The last stage of a telescopic boom carries a work basket with two people.

- Datum: this stage's rear end; x runs forward.
- It slides 2,000 mm in a box tube that is 175 × 225 mm inside and ends at x = 2,620 when drawn in. Bearing pads about 12 mm thick fit all round; those at the box tube's mouth are 160 mm long and end flush with it.
- Rear pads locate on 40 mm spigots.
- A hydraulic cylinder, 125 mm across, lies inside. Its eye, 132 mm wide, is held by a 50 mm cross pin at x = 2,760.
- Two side plates that carry the basket's hinge at x = 3,320 are welded on from x = 2,660 forward.
- Load: 26 kNm in the upright plane at the outer tube's mouth, fully out.
- Wet and gritty.
- 12 a year.

The cylinder sets the inside and the outer tube the outside. A stock box of 150 × 200 × 8 mm leaves 12.5 mm for pads on every side, and 134 mm inside for the 132 mm eye. It is S355, sawn to length.

At the mouth, 26 kNm on 288 cm³ gives 90 MPa. With the stage right out, 620 mm still lies inside. The pads then act 460 mm apart and carry about 57 kN, which a 112 mm round pad takes at 6 MPa.

The tube is 3,050 mm long, so the side plates get 390 mm of weld and the hinge stays free ahead of it. Four 40 mm holes, 80 mm from the rear end, take the pad spigots. The 50 mm pin hole goes through both sides at 2,760, reamed after welding so that the plates and the tube line up.

The model, in OpenSCAD:

```openscad
// Basket inner tube.

$fn = 96;

eye_pin = 50;

// Basket inner tube section and length
basket_inner_w = 150;
basket_inner_h = 200;
basket_inner_wall = 8;
basket_inner_length = 3050;

plug_spigot = 40;
plug_x = 80;
basket_length = 4000;
third_start = 680;
head_pin_x = -560;

eps = 1;

module oblong(width, height, radius) {
    offset(r = radius)
        square([width - 2 * radius, height - 2 * radius], center = true);
}

module box_tube(w, h, wall, length) {
    rotate([90, 0, 90])
        difference() {
            linear_extrude(length)
                oblong(w, h, 2 * wall);
            translate([0, 0, -eps])
                linear_extrude(length + 2 * eps)
                    oblong(w - 2 * wall, h - 2 * wall, wall);
        }
}

// Bore through both side walls
module cross_hole(diameter, x) {
    translate([x, 0, 0])
        rotate([90, 0, 0])
            cylinder(d = diameter, h = basket_inner_w + 2 * eps, center = true);
}

// Bore through the top and bottom walls
module upright_hole(diameter, x) {
    translate([x, 0, 0])
        cylinder(d = diameter, h = basket_inner_h + 2 * eps, center = true);
}

// Seats for the tail's pads
module plug_seats() {
    cross_hole(plug_spigot, plug_x);
    upright_hole(plug_spigot, plug_x);
}

difference() {
    box_tube(basket_inner_w, basket_inner_h, basket_inner_wall, basket_inner_length);
    plug_seats();
    cross_hole(eye_pin, basket_length + head_pin_x - third_start);
}
```
